Front half of the duct that carries dust from a docked robot's bin up to a bag. Datum: middle of the dock's footprint, on the floor; y to the back.

- Inlet: the bin's back is a cylinder of radius 159 about y = −264, with its port's mouth at x = 0, z = 36.5. A silicone lip, stretched over this part's end, bridges the last 2.5 mm.
- On the way it passes a 46.6 × 23.6 opening in the dock's panel, whose bosses end at y = −82. They take 2.9 mm screws at (30, 22), (−30, 22) and (−16, 68) in x, z.
- A flat back half is welded on and closes the duct at y = −62; a tongue round its edge, 1.3 wide, stands 1.5 mm into the channel. Its outlet, 32.4 bore, is at x = 91, z = 184.
- Vacuum: 26 kPa if the inlet is blocked.
- Dust and hair must not lodge in it. Flame class V0.
- 60,000 a year.

Dust stays in the air only if the air keeps its speed, so the sections should match the outlet's 824 mm². The nozzle's bore is 42.6 × 19.6 mm at its root, about 830 mm², and draft narrows it to about 800 at its end. The channel is 18 deep and 46 wide at the foot, also about 830, and narrows to 42 at the top, where 756 mm² remain.

The channel runs straight from nozzle to outlet, with a full round end at the outlet and 1 mm radii in its corners, so hair finds few edges to catch on. Its foot is round too, and reaches 13 mm below the nozzle's bore, out of the stream, where grit that falls back when the fan stops would lie. So a wall crosses the foot, 2 mm thick at its rim and 2.4 at its root. Its top is at z = 26.7 by the bore, level with the bore's lower edge, and draft lowers it by 0.2 toward the back half, which it reaches; a notch at each end clears the tongue by 0.2. A sharp edge on the bore would catch hair where the air turns into the channel: along its top and, as the channel leans toward +x, up its side at x = 21.3. Both have a 1 mm radius, the top from x = −18 and the side from z = 32 up. Lower down and on the far side the floor beside the bore is too narrow for it, and the edge stays sharp there, off the air's turn. The channel's front wall is 2 mm thick. Under 26 kPa a strip 46 mm long, held at both ends, sees 0.026 × 46²/12 ÷ (2²/6) = 7 MPa, which is light for ABS V0.

The nozzle passes the panel with about 0.3 mm of play and ends on a radius of 161.5, parallel to the bin, but for the outer 4 mm at each side, which end flat, up to 3 mm from the bin. Three ears, 2 mm thick, take the screws. Nozzle and open channel lie along one line, so the mould needs no slide.

The part in CadQuery (millimetres):

```python
"""Duct front."""

import math
import cadquery as cq

DRAFT = 0.6
WALL = 2
COVE = WALL / 2
CLEAR = 3.2
BIN_R = 159
DOCK_Y = 264
PANEL_Y = -100.6
NOZZLE, NOZZLE_Z, DUCT_Y, BAG_INLET = (46, 23, 4), 36.5, (-82, -60), (91, 184)
NOZZLE_R = BIN_R + 2.5
PANEL_SCREWS = ((30, 22), (-30, 22), (-16, 68))


def polar(r, angle, about=(0, 0)):
    return about[0] + r * math.cos(math.radians(angle)), about[1] + r * math.sin(math.radians(angle))


def link(a, ra, b, rb=None):
    """Two circles and the tangents between them."""
    rb = rb or ra
    way = math.degrees(math.atan2(b[1] - a[1], b[0] - a[0]))
    side = math.degrees(math.acos((ra - rb) / math.dist(a, b)))
    p, q, r, s = polar(ra, way + side, a), polar(ra, way - side, a), polar(rb, way - side, b), polar(rb, way + side, b)
    outline = (
        cq.Workplane()
        .moveTo(*p)
        .threePointArc(polar(-ra, way, a), q)
        .lineTo(*r)
        .threePointArc(polar(rb, way, b), s)
        .close()
    )
    return cq.Sketch().face(outline.val())


def upright(y):
    """A workplane across the duct at y; its axes are x, z and it faces -y."""
    return cq.Workplane("XZ", origin=(0, y, 0))


def nozzle_outline(margin):
    return (
        cq.Sketch()
        .push([(0, NOZZLE_Z)])
        .rect(NOZZLE[0] + 2 * margin, NOZZLE[1] + 2 * margin)
        .reset()
        .vertices()
        .fillet(NOZZLE[2] + margin)
    )


def duct_outline(inset):
    return link((0, NOZZLE_Z), 25 - inset, BAG_INLET, 23 - inset)


front, back = DUCT_Y[0], DUCT_Y[1] - WALL
sill = NOZZLE_Z - 10       # the rim of the wall across the foot; draft brings its root level with the bore

part = upright(front).placeSketch(duct_outline(0)).extrude(front - back, taper=DRAFT)
for at in PANEL_SCREWS:
    lug = link(at, 3.6, (at[0] * 0.6, NOZZLE_Z + (at[1] - NOZZLE_Z) * 0.6))
    part = part.union(upright(front + WALL).placeSketch(lug).extrude(WALL))

# The channel, and the room below the wall that keeps grit out of the round foot; the wall is notched for the back half's tongue
depth = back - front - WALL
corner = COVE + 0.1 + depth * math.tan(math.radians(DRAFT))
for z0, z1, corners in ((sill, 250, "<Y"), (0, sill - WALL, ">Y")):
    outline = (
        duct_outline(WALL)
        .push([(50, (z0 + z1) / 2)])
        .rect(200, z1 - z0, mode="i")
        .reset()
        .vertices(corners)
        .fillet(corner)
        .reset()
    )
    room = upright(back).placeSketch(outline).extrude(depth, taper=DRAFT)
    part = part.cut(room.faces("<Y").edges().fillet(COVE))

notches = (
    duct_outline(1.9)
    .face(duct_outline(3.6), mode="s")
    .push([(0, sill - 1.5)])
    .rect(100, 7, mode="i")
    .reset()
)
part = part.cut(upright(back).placeSketch(notches).extrude(1.7))

nozzle = upright(front).placeSketch(nozzle_outline(0.1)).extrude(front - PANEL_Y + 3, taper=DRAFT)
bore_start = front + WALL + COVE
bore = upright(bore_start).placeSketch(nozzle_outline(-1.7)).extrude(bore_start - PANEL_Y + 3, taper=DRAFT)
part = part.union(nozzle).cut(bore)

# The bore's edge is rounded where the air turns, as far as the floor beside it is wide enough
floor_y = front + WALL
floor = upright(floor_y).center(0, NOZZLE_Z).rect(NOZZLE[0] + 6.5, NOZZLE[1] + 6.5).extrude(-3)
mouth = (
    upright(floor_y)
    .placeSketch(nozzle_outline(-1.75))
    .extrude(3, taper=DRAFT)
    .union(floor)
    .edges(cq.selectors.BoxSelector((-22, floor_y - 0.01, 26), (22, floor_y + 0.01, 47)))
    .fillet(COVE)
    .cut(floor)
)
reach = cq.Workplane().box(48, back - front + WALL, 28, centered=False).translate((-18, front - WALL, 32))
part = part.cut(mouth.intersect(reach))

part = part.cut(cq.Workplane().center(0, -DOCK_Y).circle(NOZZLE_R).extrude(60))
part = part.cut(upright(front + WALL).pushPoints(PANEL_SCREWS).circle(CLEAR / 2).extrude(WALL))

result = part
```
